Need: 40 levers a year, each to sway the tail of an animatronic figure. A motor's link pushes the lever to and fro. If someone shoves the tail, the lever must slip against the tail instead of breaking the drive.

Interfaces, from the axis of the tail's shaft:
- the lever turns on the shaft, 24.98 mm in diameter, beside a 35 mm shim ring;
- the link's M10 bolt sits at a radius of 115 mm;
- an M10 clamping bolt, fixed to the tail, stands at a radius of 75 mm, in line with the link's bolt at mid position. It squeezes the lever between two friction washers of 30 mm outside diameter;
- the lever must be able to slip 33 degrees each way past that bolt, with the washers fully supported.

It slips at 70 N m, when the link pushes with 610 N. The place is damp but covered.

Slipping past a fixed bolt calls for a curved slot. Its centre line lies at 75 mm radius and runs 33 degrees to each side, and it is 11 mm wide for the M10 bolt. Around it the plate is 30 mm wide, as wide as the friction washers, so they keep their whole face wherever the lever stands.

All this is a flat outline, so I laser-cut it from 8 mm mild steel. Only two holes need more: the 25 mm bore is reamed, because the lever turns there, and the hole for the link's bolt is tapped M10. A rim of 12 mm round the bore makes a boss of 49 mm, which covers the 35 mm shim ring.

The arm tapers toward the link's M10 hole, where its end has a radius of 15 mm. Beyond the slot's pad it is still 34 mm wide: 610 N × 25 mm gives 10 MPa there. The slimmest part is the 9.5 mm band outside the slot. On each side of the arm it bends under up to half of 610 N × 30 mm: about 75 MPa, a third of the steel's yield strength of 235 MPa. The inside corners are blended with 20 mm radii. Zinc plating keeps rust off the sliding faces.

CAD program (OpenSCAD, mm):

```openscad
// Tail lever. Its bore is reamed, and the clutch's bolt stands in the middle of its slot.

$fn = 96;
eps = 0.01;

THICK_PLATE = 8;
SWING_SHAFT = 25;
STOP_PAST = 2;  // degrees
FRICTION_WASHER = 30;  // diameter
CLUTCH_SLOT = 11;
LEVER_RIM = 12;

travel = [-15, 15];  // degrees about Z, from the pose as drawn
lever = 115;
lever_way = 90;  // in the middle of its travel
thread = 10;

// The shaft that the lever turns on, the radius of the clutch's bolt, and its way
bore = SWING_SHAFT;
radius = 75;
way = lever_way - (travel[0] + travel[1]) / 2;

tip = polar(lever, way);
slip = travel[1] - (travel[0] - STOP_PAST) + 1;  // each way: the joint reaches either stop from either end of the lever's swing

function polar(r, degrees) = r * [cos(degrees), sin(degrees)];

// Points along an arc, without its last one
function arc(centre, r, from, to, steps = 48) =
    [for (i = [0:steps - 1]) centre + polar(r, from + (to - from) * i / steps)];

// A round-ended slot along the path of the clutch's bolt
module slot_arc(width) {
    start = way - slip;
    end = way + slip;
    polygon(concat(
        arc([0, 0], radius + width / 2, start, end),
        arc(polar(radius, end), width / 2, end, end + 180),
        arc([0, 0], radius - width / 2, end, start),
        arc(polar(radius, start), width / 2, start + 180, start + 360)
    ));
}

// Rounds every inside corner
module blend(r) {
    offset(r = -r) offset(r = r) children();
}

module outline() {
    blend(20) {
        hull() {
            circle(bore / 2 + LEVER_RIM);
            translate(tip) circle(1.5 * thread);
        }
        slot_arc(FRICTION_WASHER);
        polygon(concat(
            [[0, 0]],
            [for (k = [0, 0.25, 0.5, 0.75, 1]) polar(radius, way - slip + 2 * slip * k)]
        ));
    }
}

difference() {
    linear_extrude(THICK_PLATE) outline();
    translate([0, 0, -eps]) linear_extrude(THICK_PLATE + 2 * eps) {
        slot_arc(CLUTCH_SLOT);
        translate(tip) circle(thread / 2);
        circle(bore / 2);
    }
}
```
